Two rod antennas stand upright behind a robot's rear wall and need a seat there. Heights are from the face they stand on.

- Each antenna weighs 85 g, is 373 mm tall and has a base 19 mm across. Its M16 x 1 stem reaches 14 mm down, with a nut 19 mm across flats. The base is sprung and gives when knocked.
- Their axes are 21 mm apart and 18 mm out from the wall. The cables leave downward.
- The wall has two M4 threads, 28 mm apart, 30 mm below the seat.
- A cable grommet begins 42 mm below the seat. To either side, 27 mm from the middle is free.
- Technicians' hands pass close by. Indoors, with drips.
- 200 robots a year, one each.

With sprung bases and 170 g to carry, stiffness is no problem, and an angle of 2 mm 5052 sheet is enough. One leg lies on the wall and reaches 40 mm down, short of the grommet. The other is a shelf 31 mm deep. Both are 48 mm wide.

The 16.4 mm holes decide the shelf's size. At 21 mm pitch they leave 4.6 mm between them, about 5 mm to the front edge and 5.3 mm at the sides. The nuts' corners reach to 7 mm from the wall, and the bend ends at 4 mm, so they sit flat. Across corners the nuts measure 21.9 mm, more than the pitch, so each is held with a flat toward its neighbour while its antenna is turned tight. That leaves 2 mm between them.

The laser cuts outline and holes, and one bend finishes the form. Tumbling rounds the edges for hands, and powder coating keeps off the damp.

The shelf's front corners stand 31 mm out where hands pass, and tumbling would take only a few tenths of a millimetre off square ones, so they have a radius of 5 mm. The coating, 0.06 to 0.1 mm thick, would narrow 16.2 mm holes to between 16.0 and 16.1 mm, and with 0.1 mm of scatter from the laser some stems would jam. Cut at 16.4 mm, the holes keep at least 16.1 mm and pass them.

The model, in CadQuery:

```python
"""Antenna bracket. y points up from the face the antennas stand on, and z out from the wall."""

import cadquery as cq

SHEET = 2
CLEAR = {2: 2.4, 3: 3.4, 4: 4.5, 5: 5.5, 6: 6.6, 10: 10.5}
ANTENNA_PITCH = 21
ANTENNA_OUT = 18
ANTENNA_HOLE = 16

BRACKET_HOLES = [(way * 14, -30) for way in (-1, 1)]
ANTENNA_SEATS = [(way * ANTENNA_PITCH / 2, ANTENNA_OUT) for way in (-1, 1)]


def folded(depth, height, t):
    """The section of a sheet t thick, depth along the wall and height out from it, bent at an inside radius of t."""
    return (
        cq.Workplane("YZ")
        .moveTo(-depth, 0)
        .lineTo(-2 * t, 0)
        .tangentArcPoint((0, 2 * t), relative=False)
        .lineTo(0, height)
        .lineTo(-t, height)
        .lineTo(-t, 2 * t)
        .tangentArcPoint((-2 * t, t), relative=False)
        .lineTo(-depth, t)
        .close()
    )


def holes(plane, places, d, depth):
    return cq.Workplane(plane).pushPoints(places).circle(d / 2).extrude(depth)


bracket = (
    folded(40, ANTENNA_OUT + 13, SHEET)
    .extrude(24, both=True)
    .cut(holes("XZ", ANTENNA_SEATS, ANTENNA_HOLE + 0.4, SHEET))  # the coating takes up to 0.2 of it
    .cut(holes("XY", BRACKET_HOLES, CLEAR[4], SHEET))
    .edges("|Y").edges(">Z").fillet(5)  # the shelf's front corners, where hands pass
)

result = bracket
```
